Tool wiring and air leave a robot's forearm through a small housing on its top, fitted with one M12 eight-pole socket and two M5 fittings for 4 mm hose at 6 bar. Measured forward from the elbow axis and up from the forearm's roll axis, it stands on a flat face 42 mm up, covers a window from 113 to 149 mm, 28 mm wide, and meets M3 threads at 162 mm on the centreline and at 101 mm, 14 mm to either side. Because the forearm rolls past the lower arm, it has to stay inside a cone about the roll axis, of 43 mm radius at 85 mm and 71 mm at 129 mm. Users plug and unplug towards the tool, indoors at IP40; 3,000 a year.

Leads should head for the tool, so the connector face slopes forward: its normal leans 30° from upright. Socket and hoses then leave ahead and upwards, and the plugs remain easy to grip.

The back is shaped by the roll clearance. It is part of a cone about the roll axis, 69 mm in radius at 129 mm and 41 mm at 85 mm, so it keeps 2 mm inside the limit at every roll angle. The two surfaces meet about 20 mm above the forearm.

A plug in the socket does not stay inside the cone. A straight M12 plug, about 15 mm thick and reaching 45 mm from the face, ends 100 mm from the roll axis at 144 mm forward, where the cone carried on allows 81 mm. With the elbow folded right down it would strike the lower arm as the forearm rolls. The controller's designer is therefore asked for a limit that stops the elbow 10° short of its full fold. That keeps the plug's end, 170 mm from the elbow axis, 30 mm further from the lower arm (170 × sin 10°). It stands 16 mm through the cone's surface (19 × cos 32°), so about 14 mm is left for the cable's bend. Nothing tells the controller that a plug is fitted, so the limit is to be on from the start, and the user lifts it only while the socket is empty. The hub keeps its shape.

A hollow shell with sloping faces suits pressure die casting in A380. Walls are 2.5 mm, and the connector panel is 4 mm to give the M12 and M5 threads some length.

The air fittings sit side by side below the socket, 22 mm apart. A low tab in front and two bosses behind take the three screws. The underside is milled flat to close on the forearm.

CAD program (CadQuery, mm):

```python
"""User hub. x = 0 is at the elbow axis and z = 0 on the forearm's roll axis; forward is -x, up is +z."""

import math
import cadquery as cq

SKIN = 2.5  # die-cast covers
PANEL = 4  # where a cover carries connectors
STOCK = 1.2  # on cast faces that are machined


def polar(at, r, angle):
    return at[0] + r * math.cos(math.radians(angle)), at[1] + r * math.sin(math.radians(angle))


def both(points):
    """Points and their mirror images across u = 0."""
    return [(side * u, v) for side in (-1, 1) for u, v in points]


def arcs(chain, inset=0):
    """Start, middle and end of each arc of a chain; straight tangents join them."""
    ways = [math.degrees(math.atan2(b[1] - a[1], b[0] - a[0]) - math.acos((a[2] - b[2]) / math.dist(a[:2], b[:2])))
        for a, b in zip(chain, chain[1:] + chain[:1])]
    found = []
    for k, (u, v, r) in enumerate(chain):
        sweep = (ways[k] - ways[k - 1]) % 360
        found.append([polar((u, v), r - inset, ways[k - 1] + sweep * part) for part in (0, 0.5, 1)])
    return found


def outline(chain, level, inset=0):
    bows = [[cq.Vector(*p, level) for p in arc] for arc in arcs(chain, inset)]
    edges = []
    for a, b in zip(bows, bows[1:] + bows[:1]):
        edges += [cq.Edge.makeThreePointArc(*a), cq.Edge.makeLine(a[2], b[0])]
    return cq.Wire.assembleEdges(edges)


def prism(chain, *levels):
    """A chain drawn through levels, each a (level, inset)."""
    return cq.Workplane(obj=cq.Solid.makeLoft([outline(chain, *h) for h in levels], True))


HUB_Z = 42
HUB = [(-158, 0, 12), (-140, -9, 12), (-104, -10, 12), (-104, 10, 12), (-140, 9, 12)]
HUB_SEAT = HUB_Z + 3
HUB_BOLTS = [(-162, 0), (-101, -14), (-101, 14)]
HUB_RIBS = [180, -45, 45]  # from each screw boss to the wall
HUB_TOP, HUB_TAIL, HUB_SLOPE = 63, 41, 30
HUB_FACE = cq.Plane((-131, 0, 55.5), (0, 1, 0), (-math.sin(math.radians(HUB_SLOPE)), 0, math.cos(math.radians(HUB_SLOPE))))  # carries the connectors
HUB_USER_AT, HUB_AIR_AT = (0, -3), both([(11, 8)])


def hub_profile(inset=0, panel=0):
    """A low tab and the sloping connector face; the tail is turned about the forearm's roll axis, so that it clears the lower arm at every roll."""
    foot, crown = (HUB_FACE.toWorldCoords((0, v, -panel)) for v in (14, -24))
    corners = [(-175, 30), (-85, 30), (-85, crown.z), (crown.x, crown.z), (foot.x, foot.z), (-175, 47.5 - inset)]
    top, end = HUB_TOP + 6 - 1.2 * inset, HUB_TAIL - 1.2 * inset
    tail = (
        cq.Workplane("XY")
        .polyline([(-180, 0), (-180, top), (-129, top), (-85, end), (-85, 0)])
        .close()
        .revolve(360, (0, 0, 0), (1, 0, 0))
    )
    return cq.Workplane("XZ").polyline(corners).close().extrude(30, both=True).intersect(tail)


def hub_skin():
    return prism(HUB, (HUB_Z - STOCK, 0), (HUB_TOP + 2, 2.5)).intersect(hub_profile())


def hub_room():
    room = prism(HUB, (HUB_Z - STOCK - 1, SKIN), (HUB_TOP + 2, SKIN + 2.5)).intersect(hub_profile(SKIN, PANEL))
    # Screw bosses, each tied by a rib to the wall
    for at, away in zip(HUB_BOLTS, HUB_RIBS):
        room = room.cut(prism([(*at, 5.5), (*polar(at, 26, away), 7.5)], (HUB_Z - 4, 0.8), (HUB_TOP, 0)))
    return room


stock = cq.Workplane("XY", origin=(0, 0, HUB_Z)).rect(800, 800).extrude(-3 * STOCK)

hub = (
    hub_skin()
    .cut(hub_room())
    .cut(stock)
    .copyWorkplane(cq.Workplane("XY", origin=(0, 0, HUB_TOP)))
    .pushPoints(HUB_BOLTS)
    .cboreHole(3.4, 7, HUB_TOP - HUB_SEAT)
)

HUB_HOLES = [([HUB_USER_AT], 12), (HUB_AIR_AT, 5)]
for centres, d in HUB_HOLES:
    hub = hub.copyWorkplane(cq.Workplane(HUB_FACE)).pushPoints(centres).hole(d, PANEL + 1)

result = hub
```
